An operator carries a radio remote for a machinery skate all day, in gloves, and now and then drops it on concrete. This part guards its controls and gives both hands a hold; 300 a year. Heights are from the remote's underside. Below is a hard case whose rim, at 82 mm, measures 164 x 118 with 22 mm corners and has screw bosses at 72.5 and 48 from the middle. On top lies a 2 mm control plate, 169 x 118, with its upper face at 90, held by two screws 54 from the middle on the long sides. Two sticks rise 44 mm above the plate, and their bodies hang 28 below its upper face. The operator must see the controls and reach them with his thumbs. The screws are 2.9 mm, thread-forming.

A hard guard would crack or pass the shock on, so it is moulded in TPU, which gives and also grips a glove. Walls are 3 to 4 mm.

The sticks end at 134, so the guard rises to 146: dropped upside down, the remote lands on its rim. At each end the rim widens into a grip, 222 mm over both, with a window below it. The window leaves 38 mm of height for gloved fingers. Between the grips the wall dips, to 117 on the far side and 107 on the near one, for sight and thumbs.

The skirt laps 6 mm over the case's rim. A ledge at 88 carries the control plate, with a 148 x 108 opening for the stick bodies. Four sunk holes hide the case screws under the plate, and two pilot holes take the plate's own. The mould opens upward, with slides for the windows.

The model, in CadQuery:

```python
"""Remote guard."""

import cadquery as cq

CASE_H = 82
DIAL_Z = 90
DIAL_T = 2
SKIRT_ROOM = [(76, 82.5, -59.5, 59.5, 22.5), (CASE_H, 82.3, -59.3, 59.3, 22.3)]
GUARD_ROWS = [(76, 86, -62.5, 62.5, 25), (90, 88.5, -63, 63, 24), (112, 90.8, -63.5, 66, 25), (141.5, 97.5, -64.4, 72.5, 27.5)]
GUARD_ROOM = [(DIAL_Z - DIAL_T, 85, -59.5, 59.5, 20), (112, 87.3, -60, 62.5, 21.5), (147, 95, -61, 70.5, 24.5)]
GRIP_ROWS = [(139, 109.5, -64.6, 74.5, 34.5), (140.5, 110.9, -65.4, 75.9, 35.9), (142, 111, -65.5, 76, 36), (143.6, 110.9, -65.4, 75.9, 35.9),
             (146, 108.5, -64, 74, 33)]
GRIP_WINDOW = (-52, 56, 101, GRIP_ROWS[0][0])  # near, far, sill, underside of the grip
FAR_DIP, NEAR_DIP = (117, 34, 66), (107, 44, 82)  # height, half width there plus 8, half width at the top less 8
THROAT = (148, 108, 24)  # opening under the dial plate
CASE_SCREWS = [(x * 72.5, y * 48) for x in (-1, 1) for y in (-1, 1)]
DIAL, DIAL_SCREWS = (169, 118, 20), [(0, -54), (0, 54)]


def storeys(rows):
    """Rounded sections for a loft."""
    sections = []
    for z, half, near, far, r in rows:
        section = cq.Workplane("XY", origin=(0, (near + far) / 2, z)).rect(2 * half, far - near).val()
        sections.append(section.fillet2D(r, section.Vertices()))
    return sections


PILOT = 2.3  # for 2.9 mm thread-forming screws


def dip(level, low_half, top_half, y):
    """The hollow between the two grips, seen from the front."""
    top = GUARD_ROOM[-1][0]
    return (
        cq.Workplane("XZ", origin=(0, y, 0))
        .moveTo(-top_half - 8, top)
        .spline([(-low_half + 8, level)], tangents=[(1, -0.25), (1, 0)], includeCurrent=True)
        .lineTo(low_half - 8, level)
        .spline([(top_half + 8, top)], tangents=[(1, 0), (1, 0.25)], includeCurrent=True)
        .close()
    )


def grip_window():
    near, far, sill, under = GRIP_WINDOW
    window = (
        cq.Sketch()
        .polygon([(near + 7, sill), (far - 7, sill), (far, under), (near, under), (near + 7, sill)])
        .vertices("<Y")
        .fillet(10)
    )
    return cq.Workplane("YZ").placeSketch(window)


ledge = DIAL_Z - DIAL_T
throat = (
    cq.Sketch()
    .rect(THROAT[0], THROAT[1])
    .vertices()
    .fillet(THROAT[2])
    .reset()
    .push(DIAL_SCREWS)
    .circle(4, mode="s")
    .reset()
)

guard = (
    cq.Workplane(obj=cq.Solid.makeLoft(storeys(GUARD_ROWS)))
    .union(cq.Workplane(obj=cq.Solid.makeLoft(storeys(GRIP_ROWS), True)))
    .cut(cq.Workplane(obj=cq.Solid.makeLoft(storeys(GUARD_ROOM))))
    .cut(cq.Workplane(obj=cq.Solid.makeLoft(storeys(SKIRT_ROOM))))  # it sits over the rim of the case
    .cut(grip_window().extrude(DIAL[0], both=True))
    .cut(dip(*FAR_DIP, DIAL[1] / 2).extrude(DIAL[1] / 2, both=True))
    .cut(dip(*NEAR_DIP, -DIAL[1] / 2).extrude(DIAL[1] / 2, both=True))
    .cut(cq.Workplane("XY", origin=(0, 0, ledge)).placeSketch(throat).extrude(CASE_H - ledge, taper=1))
)
guard = (
    guard.copyWorkplane(cq.Workplane("XY", origin=(0, 0, ledge)))
    .pushPoints(DIAL_SCREWS)
    .hole(PILOT, ledge - CASE_H)
)
guard = (
    guard.copyWorkplane(cq.Workplane("XY", origin=(0, 0, ledge)))
    .pushPoints(CASE_SCREWS)
    .cboreHole(3.2, 6.2, ledge - CASE_H - 3, ledge - CASE_H)
)

result = guard
```
